Design the round plinth under a glowing 380 mm ball held by a hand. It should look like a solid disc, about 340 mm across, and let light through.

Heights are from the top of the platter below. The ball stands on a neck, 120 mm round with a flat at the back (+y), 56 mm from the axis. The neck's end is rounded by 6 mm and must rest 34 mm up. The hand lies on the plinth's top face at 52 mm. Both are bonded, and their sizes scatter by half a millimetre. A lamp on its bracket rises through the middle, up to 41 mm from the axis. The bracket's feet, up to 9 mm high, reach 51 mm; their two screw heads, 9 to 11.4 mm up, reach 44.3 mm.

The platter is 296 mm across and 2.5 mm thick, with a ring 233 mm across and 7.5 mm high. M4 screws come up at 140 mm radius, every 90 degrees, and a 5.6 mm peg at (0, 130).

Load: 27 N down, 5 N m of twist. 1,000 a year. Flexible moulds aren't available.

Large, hollow and translucent at 1,000 a year points to rotational moulding, here in rigid PA6 with a 4 mm wall. That process makes closed shells, so the plinth is a closed ring and its corners are rounded, all but the blunt ones at the lip's inner slope, which at 135 degrees fill well as they are. The mouth of the neck's socket and the top edge of the tube round the lamp would be sharp corners of about 90 degrees, and powder fills those badly, so both are rounded by 2.5 mm. The ends of the socket's flat have a radius of 4 mm, so that the mouth's rounding runs on without a break.

The ring's inner wall is a tube round the lamp, 45 to 46 mm in radius. It props the floor of the neck's socket on the plinth's own floor, so that both share the ball's weight. Its rounded top leaves the neck's end a seat 6.5 mm wide, and 2.5 mm at the middle of the flat.

The socket is 18 mm deep and flares by 3 degrees. It leaves 0.8 mm round the neck just above its rounded end and 1.3 mm just below the socket's rounded mouth, enough for the scatter and the adhesive. Its flat takes the twist and sets the ball's direction.

Below, a recess clears the platter's ring, and an outer lip drops 2 mm past the platter's top to hide its edge. Four 6 mm holes, drilled and countersunk after moulding, take M4 blind rivet nuts. A 7.5 mm hole fits loosely over the peg.

The part in build123d (millimetres):

```python
"""Plinth. Here z = 0 lies 72 mm below the platter's top."""

import math
from build123d import *

PLINTH_R, PLINTH_BOTTOM, PLINTH_TOP, PLINTH_WALL = 168, 70, 124, 4
NECK_R, NECK_FLAT, NECK_END, NECK_PLAY = 60, 56, 106, 0.8  # the ball's keyed neck passes the palm, and stands in the plinth's socket
DRAFT = 0.7
PLATTER_R = 148
PLATTER_TOP = 72
RECESS_R, RECESS_TOP, LAMP_HOLE_R = 118, 82, 44.5
MOUNT_CIRCLE = 140
KEY_AT = (0, 130)
KEY_HOLE = 7.5
INSERT_D = 6
INSERT_HEAD = 9


def keyed(grow):
    """Outline of the ball's neck, with its flat at the back."""
    with BuildSketch() as outline:
        Circle(NECK_R + grow)
        split(bisect_by=Plane.XZ.offset(-NECK_FLAT - grow))
    return outline.sketch


def plinth_form(wall):
    """A closed ring, recessed below for the platter. Its middle is a tube round the lamp, which props the ball's socket on the floor; with a wall, the room inside."""
    with BuildPart() as socket:
        extrude(Pos(0, 0, NECK_END - wall) * keyed(NECK_PLAY + wall - 0.3), amount=PLINTH_TOP - NECK_END + 2 * wall, taper=-3)
        if not wall:  # ease the ends of the flat, so that the mouth's rounding runs on without a break
            fillet(socket.edges().group_by(Axis.Z)[1], 4)
        fillet(socket.faces().sort_by(Axis.Z)[0].edges(), 3 + wall)
    with BuildPart() as form:
        with BuildSketch(Plane.XZ) as section:
            Polygon((LAMP_HOLE_R + 1.5, RECESS_TOP), (RECESS_R - 1, RECESS_TOP), (RECESS_R, PLATTER_TOP), (PLATTER_R + 2, PLATTER_TOP), (PLATTER_R + 4, PLINTH_BOTTOM),
                    (PLINTH_R, PLINTH_BOTTOM), (PLINTH_R, PLINTH_TOP), (LAMP_HOLE_R + 0.5, PLINTH_TOP), (LAMP_HOLE_R + 0.5, NECK_END - 3), align=None)
            fillet(section.vertices().group_by(Axis.X)[-1], 2.5)
            fillet([section.vertices().sort_by_distance(corner)[0] for corner in ((LAMP_HOLE_R, RECESS_TOP, 0), (RECESS_R, RECESS_TOP, 0), (RECESS_R, PLATTER_TOP, 0))], 3)
            if wall:
                offset(amount=-1.3 * wall)
                offset(amount=0.3 * wall)
        revolve(axis=Axis.Z)
        add(socket.part, mode=Mode.SUBTRACT)
        if not wall:  # round the tube's top edge and the socket's mouth, for the powder
            fillet([edge for face in form.faces().filter_by(Axis.Z).sort_by(Axis.Z)[-2:] for edge in face.inner_wires()[0].edges()], 2.5)
    return form.part


def peg(d, root, tip, draft=DRAFT, mode=Mode.ADD):
    """A round between two heights at each place in force, d across at its tip and drafted from its root."""
    height, upright = abs(tip - root), (Align.CENTER, Align.CENTER, Align.MIN)
    radii = (d / 2 + height * math.tan(math.radians(draft)), d / 2)
    with Locations((0, 0, min(root, tip))):
        if draft:
            Cone(*(radii if root < tip else radii[::-1]), height, align=upright, mode=mode)
        else:
            Cylinder(d / 2, height, align=upright, mode=mode)


def hole(d, mouth, end, draft=0):
    peg(d, mouth, end, draft, Mode.SUBTRACT)


with BuildPart() as plinth:
    add(plinth_form(0))
    add(plinth_form(PLINTH_WALL), mode=Mode.SUBTRACT)
    with PolarLocations(MOUNT_CIRCLE, 4):
        hole(INSERT_D, PLATTER_TOP, RECESS_TOP)
        hole(INSERT_D, PLATTER_TOP, PLATTER_TOP + (INSERT_HEAD - INSERT_D) / 2, 45)
    with Locations(KEY_AT):
        hole(KEY_HOLE, PLATTER_TOP, RECESS_TOP)

result = plinth.part
```
